A track unit on a climbing robot swings on a fixed tube. This part joins the unit's side plate to the bearing on that tube, and carries a disc or a belt pulley on its inboard end. Positions in mm outward from the robot's middle plane.

Requirements:
- Side plate: 3 thick, from 70 to 73, bored 30, with four M2.5 threads on a radius of 18.
- Bearing: 20 x 27 x 4, at 69 to 73; the hub holds its outer ring and must not touch the inner one.
- The fixed tube is 19.8 across inboard of the bearing.
- The disc or pulley seats on the hub's end at 58.5, with three screws M2.5 on a radius of 13. The pulley also centres on a diameter of 31, over 2.5 of length.
- Torque from pulley to plate: up to 5 N m.
- Nothing may reach more than 25 from the axis, where the track belt runs.
- 20 a year.

All the working surfaces are round and share one axis, so the hub is turned from 6061-T6 bar, then drilled and anodised black. One pattern serves with a disc or a pulley.

A 3 mm spigot centres it in the plate's 30 bore, and a 41 mm flange, 2.5 thick, takes the four plate screws. At 5 N m each of them passes 5 / (4 x 0.018) = 69 N, and each of the three pulley screws 5 / (3 x 0.013) = 128 N, which clamping friction can carry. The flange's radius of 20.5 stays well inside the belt.

The bearing's seat lies inside the spigot, right under the plate, and leaves a wall of 1.5 mm. Behind it the bore steps to 25, so the shoulder meets only the outer ring. The rest is bored 20.5 and clears the tube by 0.35 all round. The inboard end is turned to 31 for the pulley and tapped 6 deep.

The part in OpenSCAD (millimetres):

```openscad
/* Pivot hub. z = 0 is its inboard end, 58.5 from the robot's middle plane, and z points outward. */

$fn = 96;
EPS = 0.01;

SLIP = 0.03;
RING = 0.01;
EDGE = 0.3;  // lead-in on turned edges and fitting holes
SCREW = 2.5;
CLEAR = 2.9;
PITCH = 0.45;
PLATE_T = 3;
W_INNER = 70;
W_GAP = W_INNER + PLATE_T;

HUB_BEARING = [20, 27, 4];
W_HUB = 58.5;
HUB_D = 31;
HUB_BORE = 20.5;
HUB_SPIGOT_D = 30;
HUB_FLANGE_D = 41;
HUB_FLANGE = 2.5;
HUB_SCREWS = [for (k = [0:3]) 45 + 90 * k];  // angles, at radius 18
PULLEY_SCREWS = [for (k = [0:2]) 120 * k];   // angles, at radius 13
HUB_TAP = 6;

// Heights of the hub's steps
Z_PLATE = W_INNER - W_HUB;
Z_FLANGE = Z_PLATE - HUB_FLANGE;
Z_TOP = W_GAP - W_HUB;
Z_BEARING = Z_TOP - HUB_BEARING[2];
Z_RELIEF = Z_BEARING - 1;

// Half section of the turned piece, from z = 0.
module lathe_section() {
    body = (HUB_D - SLIP) / 2;
    flange = HUB_FLANGE_D / 2;
    spigot = (HUB_SPIGOT_D - SLIP) / 2;
    bore = HUB_BORE / 2;
    relief = 25 / 2;
    seat = (HUB_BEARING[1] - RING) / 2;

    polygon([
        // outside
        [body - EDGE, 0],
        [body, EDGE],
        [body, Z_FLANGE],
        [flange - EDGE, Z_FLANGE],
        [flange, Z_FLANGE + EDGE],
        [flange, Z_PLATE - EDGE],
        [flange - EDGE, Z_PLATE],
        [spigot, Z_PLATE],
        [spigot, Z_TOP - EDGE],
        [spigot - EDGE, Z_TOP],
        // bore
        [seat + EDGE, Z_TOP],
        [seat, Z_TOP - EDGE],
        [seat, Z_BEARING],
        [relief, Z_BEARING],
        [relief, Z_RELIEF],
        [bore, Z_RELIEF],
        [bore, EDGE],
        [bore + EDGE, 0]
    ]);
}

// A blind thread with the tap drill's hole beyond it, going up from z = 0.
module tapped_hole(size, pitch, depth) {
    core = (size - pitch) / 2;
    end = depth + 3.5 * pitch;
    rotate_extrude()
        polygon([
            [0, -EPS],
            [size / 2, -EPS],
            [size / 2, depth],
            [core, depth],
            [core, end],
            [0, end + 0.6 * core]
        ]);
}

difference() {
    rotate_extrude() lathe_section();

    for (a = HUB_SCREWS)
        rotate([0, 0, a])
            translate([18, 0, Z_FLANGE - EPS])
                cylinder(d = CLEAR, h = HUB_FLANGE + 2 * EPS);

    for (a = PULLEY_SCREWS)
        rotate([0, 0, a])
            translate([13, 0, 0])
                tapped_hole(SCREW, PITCH, HUB_TAP);
}
```
